In each phase of a 100 A breaker, one bar leads the current from a braid to the outgoing terminal and heats the bimetal that trips on overload. We need 120,000 a year. Y runs from the breaker's middle toward the terminal, Z from the case's back.

- Terminal: M8 lug, 17 mm wide, on a face at Z 23 mm, screw at Y 56.5 mm, 10 N m. The case's slot is 16.3 mm wide and ends at Y 65 mm.
- Case floor: Z 3 mm, with an M3 screw from behind at Y 32.5 mm.
- Braid end: 8.8 x 5.5 mm, on top, Y 22 to 27.5 mm.
- Bimetal: 12 mm wide, on an upright face at Y 41.5 mm.
- Magnet yoke: straddles the upright at Z 9 to 18 mm, 15 mm wide inside.
- A hinge leaf stands astride the M3 screw, with 7 mm between its feet.
- Heat: 3.5 to 4 W at 100 A.

This bar has to be a heater as well as a conductor, which rules out copper: in this size it would give only about 0.2 W. Nickel silver has about 0.3 microohm metre. The narrow part is 12 x 2.5 mm and about 38 mm long up to the middle of the braid's end, so 0.3 x 38 / 30 = 0.38 milliohm, and 100² x 0.00038 = 3.8 W. A neck of 8 mm would give 5.7 W, over the limit.

The neck also has to pass the magnet yoke. At 12 mm it has 1.5 mm of air on each side; the full 16 mm wouldn't go in. Only the terminal keeps 16 mm, to give the lug its contact face.

The bar is pierced, tapped and bent in a progressive die. A collar drawn up 1.6 mm gives the M3 screw 4.1 mm of thread, and at 5.5 mm across it fits between the leaf's feet. Silver plating keeps the resistance under the lug low.

The part in OpenSCAD (millimetres):

```openscad
// Load bar. Of resistance alloy: its narrow part, 0.38 milliohm, heats the bimetal.
// Y is reversed from the brief's: the terminal lies toward -Y from the breaker's middle.

$fn = 96;
eps = 0.01;

FLOOR = 3;
SEAM = 40;
TERMINAL_Y = 56.5;
PAD_TOP = 23;
BAR_T = 2.5;
BAR_W = 16;
BAR_BEND = 2;
BAR_CORNER = 1.5;
HEATER_W = 12;
BAR_END = 64.5;
LUG_HOLE = 8.4;
RISER_Y = 42.75;
LOAD_END = -22;
LOAD_SCREW_Y = -32.5;
COLLAR_H = 1.6;

neck = BAR_W - BAR_END;

// Points of an arc about a centre, from one angle to another.
function arc(centre, r, from, to, steps = $fn / 4) =
    [for (i = [0 : steps])
        let (a = from + (to - from) * i / steps)
        centre + r * [cos(a), sin(a)]];

// The edge view of the bent strip, drawn as (Y, Z); it runs a little past both ends.
module folded() {
    outer = BAR_BEND + BAR_T;
    middle = BAR_BEND + BAR_T / 2;
    upper = [-RISER_Y - middle, PAD_TOP - outer];
    lower = [-RISER_Y + middle, FLOOR + outer];

    polygon(concat(
        [[-BAR_END - 1, PAD_TOP]],
        arc(upper, outer, 90, 0),
        arc(lower, BAR_BEND, 180, 270),
        [[LOAD_END + 1, FLOOR + BAR_T], [LOAD_END + 1, FLOOR]],
        arc(lower, outer, 270, 180),
        arc(upper, BAR_BEND, 0, 90),
        [[-BAR_END - 1, PAD_TOP - BAR_T]]
    ));
}

// The plan of the bar, with all its corners rounded.
module outline() {
    edge = [
        [BAR_W / 2, -BAR_END],
        [BAR_W / 2, neck - 1.5],
        [HEATER_W / 2, neck + 0.5],
        [HEATER_W / 2, LOAD_END]
    ];
    offset(r = BAR_CORNER) offset(delta = -BAR_CORNER)
        offset(r = -BAR_CORNER) offset(delta = BAR_CORNER)
            polygon(concat(edge, [for (i = [len(edge) - 1 : -1 : 0]) [-edge[i][0], edge[i][1]]]));
}

// A collar drawn up from a sheet that lies on z, and tapped through.
module tapped_collar(at, d, z, t, height) {
    difference() {
        union() {
            children();
            translate([at[0], at[1], z + t / 2])
                cylinder(d = d + t, h = t / 2 + height);
        }
        translate([at[0], at[1], z - eps])
            cylinder(d = d, h = t + height + 2 * eps);
    }
}

module outgoing_bar() {
    tapped_collar([0, LOAD_SCREW_Y], 3, FLOOR, BAR_T, COLLAR_H)
        difference() {
            intersection() {
                rotate([90, 0, 90])
                    linear_extrude(BAR_W + 2, center = true)
                        folded();
                linear_extrude(SEAM)
                    outline();
            }
            translate([0, -TERMINAL_Y, PAD_TOP - BAR_T - eps])
                cylinder(d = LUG_HOLE, h = BAR_T + 2 * eps);
        }
}

outgoing_bar();
```
